Lower end of a robot's upper arm. It joins a hollow joint drive to the arm's tube.

Datum: the seat of the reducer's flange, z along the joint's axis toward the motor.
- Reducer: flange Ø212; body Ø170, 60 long, which centres it; twelve M8 screws on Ø192; an 8 mm locating pin on radius 96.
- Motor Ø132 behind it. Cables up to Ø10 pass beside it into the tube.
- At z = 182 a cover Ø184, bore 161, sits on a flat gasket, held by six M4 rods on Ø171.
- Arm tube Ø120 ± 0.35, as drawn tube comes, bore 104, square to the joint at z = 90. It begins 108 from the joint's axis. Four M8 threads lie 36 from its end, at 70, 110, 250 and 290° from the joint's axis.
- The drive's peak is 2200 N m.
- Splashes. 150 a year.

A barrel for the drive with a branch for the tube: hollow, crossing and needed 150 times a year. That suits a sand casting in A356, where a core makes the room and only the three ends are milled.

The barrel tapers from Ø212 at the reducer to Ø184 at the cover. The cored room follows, from Ø186 to Ø162, so the wall stays at 11 to 12. At its narrowest it leaves 15 beside the motor, enough for a cable of 10.

The reducer is centred in a bore of Ø170, with its M8 threads in a 26 mm thick rim.

The tube stands 58 deep in a socket of Ø120.4. The play is 0.4 at the tube's nominal size, and 0.05 to 0.75 over its tolerance. It takes the adhesive, which cures in a jig that sets the axes. At 2200 N m the two halves of that depth press with about 57 kN each, up to 33 N/mm² at the socket's ends. Four countersunk M8 screws lock the joint, so it doesn't depend on adhesive alone. The collar is Ø172, and a radius of 4 blends it into the barrel.

The model, in CadQuery:

```python
"""Shoulder housing."""

import math
import cadquery as cq

UPPER_Y = -212
J2_SEAT_Y = -122
LEAD_IN = 0.8
BLEND = 4  # radius where a casting's branch meets its barrel
SHOULDER_D = 184
SHOULDER_END_Y = -304
HOUSING_WALL = 11  # nearly as thick as the rim under the cover is cast, so that it feeds it
SHOULDER_COLLAR = (172, 166, 58)
SHOULDER_ROOM = 186
UPPER_TUBE = (120, 8)
TUBE_PLAY = 0.4
TUBE_SCREW_ANGLES, TUBE_SCREW_IN = (70, 110, 250, 290), 22  # from the joint's axis; from the socket's mouth
RIBBED_BORE = 162
CAP_SCREWS = 6
PITCH = {4: 0.7, 8: 1.25}
CLEAR = {8: 9}

# reducer: flange diameter and thickness, body's diameter
OD, FT, BODY = 212, 18, 170
CASE = (192, 12, 8, 25)  # circle, screws, thread, screw length
DOWEL = (8, 24)  # diameter, length
CAP_PCD, CAP_THREAD = 171, 4
FLANGE_T = 26
TUBE_SCREW = 8

LENGTH = J2_SEAT_Y - SHOULDER_END_Y
BRANCH_Z = J2_SEAT_Y - UPPER_Y
LIP = 12  # the depth of the cap's bore


def turned(points):
    """An outline (r, z) revolved about z."""
    return cq.Workplane("XZ").polyline(points).close().revolve(360, (0, 0, 0), (0, 1, 0))


def drill(d, depth, core, beyond):
    """A blind hole down from z = 0; it goes on at the drill's size and ends in its point of 140 degrees."""
    end = -depth - beyond
    point = end - core / 2 * math.tan(math.radians(20))
    return turned([(0, 0), (d / 2, 0), (d / 2, -depth), (core / 2, -depth), (core / 2, end), (0, point)]).val()


def tapped(m, depth):
    return drill(m, depth, m - PITCH[m], round(2.5 * PITCH[m], 1))


# Barrel and branch, blended where they meet. The blend is laid on a longer barrel, since it may run out over an end.
collar_d, reach, socket_depth = SHOULDER_COLLAR
over = 5 * BLEND
flare = over * (OD - SHOULDER_D) / 2 / LENGTH
branch = cq.Plane(origin=(0, 0, BRANCH_Z), xDir=(0, 0, 1), normal=(1, 0, 0))
housing = (
    turned([
        (0, -over),
        (OD / 2 + flare, -over),
        (SHOULDER_D / 2 - flare, LENGTH + over),
        (0, LENGTH + over),
    ])
    .union(cq.Workplane(branch).circle(collar_d / 2).extrude(reach))
    .edges("%BSPLINE")
    .fillet(BLEND)
    .intersect(cq.Workplane("XY").rect(4 * reach, 4 * reach).extrude(LENGTH))
)

# The cored room, with the reducer's bore below it and the cap's bore above
room_r, top_r = SHOULDER_ROOM / 2, SHOULDER_D / 2 - HOUSING_WALL
rim = LENGTH - LIP
chamfer = 3
slant = chamfer / math.hypot(top_r - room_r, rim - FLANGE_T)
housing = housing.cut(turned([
    (0, 0),
    (BODY / 2 + LEAD_IN, 0),
    (BODY / 2, LEAD_IN),
    (BODY / 2, FLANGE_T),
    (room_r - chamfer, FLANGE_T),
    (room_r + slant * (top_r - room_r), FLANGE_T + slant * (rim - FLANGE_T)),
    (top_r, rim),
    (RIBBED_BORE / 2, LENGTH - LEAD_IN),
    (RIBBED_BORE / 2 + LEAD_IN, LENGTH),
    (0, LENGTH),
]))

# A socket for an arm tube, and the holes of the countersunk screws that lock it
tube_d, tube_wall = UPPER_TUBE
socket_r = (tube_d + TUBE_PLAY) / 2
socket = (
    cq.Workplane("XY")
    .polyline([
        (reach, 0),
        (reach, socket_r + LEAD_IN),
        (reach - LEAD_IN, socket_r),
        (reach - socket_depth, socket_r),
        (reach - socket_depth, tube_d / 2 - tube_wall),
        (0, tube_d / 2 - tube_wall),
        (0, 0),
    ])
    .close()
    .revolve(360, (0, 0, 0), (1, 0, 0))
    .translate((0, 0, BRANCH_Z))
)
housing = housing.cut(socket)

for angle in TUBE_SCREW_ANGLES:
    way = cq.Vector(0, -math.sin(math.radians(angle)), math.cos(math.radians(angle)))
    mouth = cq.Vector(reach - TUBE_SCREW_IN, 0, BRANCH_Z) + way * (collar_d / 2)
    housing = housing.copyWorkplane(
        cq.Workplane(cq.Plane(origin=mouth, xDir=(1, 0, 0), normal=way))
    ).cskHole(CLEAR[TUBE_SCREW], 2.24 * TUBE_SCREW + 1, 90, depth=(collar_d - tube_d) / 2 + 1)

# The reducer's screws and dowel
under = cq.Plane(origin=(0, 0, 0), xDir=(1, 0, 0), normal=(0, 0, -1))
pcd, count, m, length = CASE
case_hole = tapped(m, length - FT + m + 2.5)
dowel_hole = drill(DOWEL[0], DOWEL[1] / 2, DOWEL[0] - 0.2, 0.6)
housing = housing.cut(
    cq.Workplane(under)
    .polarArray(pcd / 2, 180 / count, 360, count)
    .eachpoint(lambda loc: case_hole.moved(loc), useLocalCoordinates=True)
).cut(
    cq.Workplane(under)
    .pushPoints([(0, -pcd / 2)])
    .eachpoint(lambda loc: dowel_hole.moved(loc), useLocalCoordinates=True)
)

# The cap's screws
cap_hole = tapped(CAP_THREAD, 10.5)
housing = housing.cut(
    cq.Workplane("XY", origin=(0, 0, LENGTH))
    .polarArray(CAP_PCD / 2, 30, 360, CAP_SCREWS)
    .eachpoint(lambda loc: cap_hole.moved(loc), useLocalCoordinates=True)
)

result = housing
```
